- Fixed through a gripper's yoke; each end drives a jaw by a roller and is guided by a sliding shoe. Distances count from the yoke's mid-plane, alike on both sides.
- Yoke: 16 mm thick, bore 9.5 H7. Its front face has a recess 11.5 mm wide and 2.5 deep.
- Roller, lined bore 8.02 mm: from 8.1 to 18.1 mm.
- Shoe, bore 8 mm: from 18.2 to 22.6 mm. A fixed wall follows at 22.7.
- Loads at 8 bar, with the jaws parallel and one alone on the part: 3 kN on each roller of one pin, and 2 kN on each shoe. The other pin then has the shoe load alone.
- Millions of strokes, high-pressure grease, 5 to 90 °C.
- 1,200 a year.

The worst pin is the one without roller load, since nothing offsets its shoes. There 2,000 N acts 12.8 mm outside the journal's root: 25.6 N m on an 8 mm journal is 510 MPa. The step raises that to an estimated 850, near the 900 or so that I trust for lasting use. So the root decides the design.

I use 16MnCr5, turned, case-hardened and then ground in one holding. Each journal, its 0.4 mm root radius and its shoulder form one profile without a step. The shoulders lie 7.5 mm from the middle, so the radius ends at 7.9, before the roller starts.

The thicker middle, 9.53 mm, is pressed into the yoke and lets the journals pass through the bore untouched. An 11 mm collar, 2 mm thick, stops the pin at the right depth. Overall length is 44.6 mm, which leaves 0.4 mm to the wall at each end. Journals are 7.99 mm.

CAD program (FreeCAD, mm):

```python
"""Drive pin. Pressed into the yoke up to its collar, which lies toward -z; each journal takes a roller and a shoe."""

import FreeCAD as App
import Part
from FreeCAD import Vector

BREAK = 0.3  # edge break
PIN_D, PIN_L, PIN_PLAY, PIN_ROOT_R = 8, 44.6, 0.01, 0.4  # journals 8 g5, ground with their root radii; their ends stay inside the shoes
PIN_SEAT_D, PIN_SEAT_L, PIN_PRESS = 9.5, 15, 0.03  # the thick middle, collar included
COLLAR_D = 11
COLLAR_L = 2

seat = Part.makeCylinder((PIN_SEAT_D + PIN_PRESS) / 2, PIN_SEAT_L, Vector(0, 0, -PIN_SEAT_L / 2))
seat = seat.makeChamfer(BREAK, [e for e in seat.Edges if abs(e.CenterOfMass.z - PIN_SEAT_L / 2) < 1e-4])
collar = Part.makeCylinder(COLLAR_D / 2, COLLAR_L, Vector(0, 0, -PIN_SEAT_L / 2))
journals = Part.makeCylinder((PIN_D - PIN_PLAY) / 2, PIN_L, Vector(0, 0, -PIN_L / 2))
part = seat.fuse(collar).removeSplitter().fuse(journals).removeSplitter()

ends = [e for e in part.Edges if abs(abs(e.CenterOfMass.z) - PIN_L / 2) < 1e-4]
part = part.makeChamfer(BREAK, ends)
roots = [
    e for e in part.Edges
    if abs(abs(e.CenterOfMass.z) - PIN_SEAT_L / 2) < 1e-4 and e.Curve.Radius < PIN_D / 2
]
part = part.makeFillet(PIN_ROOT_R, roots)

result = part
Part.show(result)
```
